- Inside a robot's plastic head, this piece presses a touchscreen up against its foam seal and carries a small computer beneath.
- Datum: centre of the screen's back, mm.
- The screen is 183 × 141, with a flat back. The foam is pressed by 0.5 when fitted, and must not come free when a finger pushes the screen with 10 N.
- The head has screw bosses for 2.9 mm tapping screws at (±98, ±45), level with the screen's back.
- The computer weighs 0.22 kg and has 3.4 mm holes on a pattern of 130 × 50. It needs 6 of air above it.
- Two posts, 9 across, pass at (±101, -1.2).
- Light weight matters, as the head sits about 950 above the floor.
- 2,000 a year.

A flat plate does both jobs: its upper face bears on the screen, and its lower side carries the computer. It is laser-cut from 2 mm 5052 aluminium and needs no bend.

A 10 N touch in the middle, over the 196 between the screws, bends the 100 wide plate by about 0.33 mm. That is less than the foam's 0.5, even without the help of the screen's own stiffness.

The outline is 206 × 100, just enough to reach the four bosses with 3.4 holes. The screen overhangs it front and rear, which saves weight. Round bites of radius 12 at the two short edges let the head's posts pass with about 5 to spare.

Four holes of 4.2 on 130 × 50 take pressed-in standoffs, 8 long, for the computer. They hold firmly in thin sheet. Their length counts from the plate's upper face, so 2 of it lies in the sheet and 6 is left as the air gap.

The part in OpenSCAD (millimetres):

```openscad
// Screen bracket.

$fn = 96;

CLEAR = 3.4;        // M3
CLINCH_HOLE = 4.2;  // M3
SHEET_T = 2;
SCREEN_SCREWS = [196, 90];
DISPLAY_SCREWS = [130, 50];
CORNER_R = 5;
POST_R = 12;

SIZE = SCREEN_SCREWS + [10, 10];

module corners(size) {
    for (t = [1, -1], s = [1, -1])
        translate([s * size[0] / 2, t * size[1] / 2])
            children();
}

module bracket() {
    translate([0, 0, -SHEET_T])
        linear_extrude(SHEET_T)
            difference() {
                offset(r = CORNER_R)
                    square(SIZE - 2 * [CORNER_R, CORNER_R], center = true);

                // lets the head's two posts pass
                for (s = [1, -1])
                    translate([s * SIZE[0] / 2, 0])
                        circle(r = POST_R);

                corners(SCREEN_SCREWS) circle(d = CLEAR);
                corners(DISPLAY_SCREWS) circle(d = CLINCH_HOLE);
            }
}

bracket();
```
